- Coloured trim for the two sloping side facets of a splicer's black plastic cover; one per side, 10,000 a year.
- It lies in a flat recess 0.6 mm deep. The recess floor follows these corners, plus about 0.15 mm all round (mm from the lower front corner; radius in brackets): (0, 0) [1.1], (57.7, 0) [0.7], (53, 14.9) [11], (22, 13.3) [30], (8.1, 9.2) [10].
- The recess walls flare outward.
- The left recess mirrors the right one.
- No load but knocks, rubbing and wiping; sunlight and outdoor temperatures.
- Must stay flat, keep its colour, and be bonded from outside.

Because the recess is flat, the trim can be a plain plate, and a plate turned over is its own mirror image. So one part serves both sides, provided both faces are finished alike.

It is blanked from 1 mm 5052-H32 aluminium and painted on both sides. One blanking die costs less than a mould, and thin metal stays flat where a moulded strip of this length could warp.

The outline follows the given corners, so about 0.15 mm remains at the recess floor for paint and placing. At 1 mm thick the plate stands 0.4 mm proud of the facet and reads as a separate panel. It is tumbled before painting, because paint pulls thin on a sharp blanked edge and would wear through there first.

CAD program (CadQuery, mm):

```python
"""Cover inset. The brief's datum, the lower front corner before rounding, lies at (0, 1.1)."""

import cadquery as cq

INSET_T = 1
INSET = [(0, 1.1, 1.1), (57.7, 1.1, 0.7), (53, 16, 11), (22, 14.4, 30), (8.1, 10.3, 10)]

result = cq.Workplane("XY").polyline([p[:2] for p in INSET]).close().extrude(INSET_T)

# the third number rounds that corner
for x, y, r in INSET:
    result = result.edges(cq.selectors.NearestToPointSelector((x, y, INSET_T / 2))).fillet(r)
```
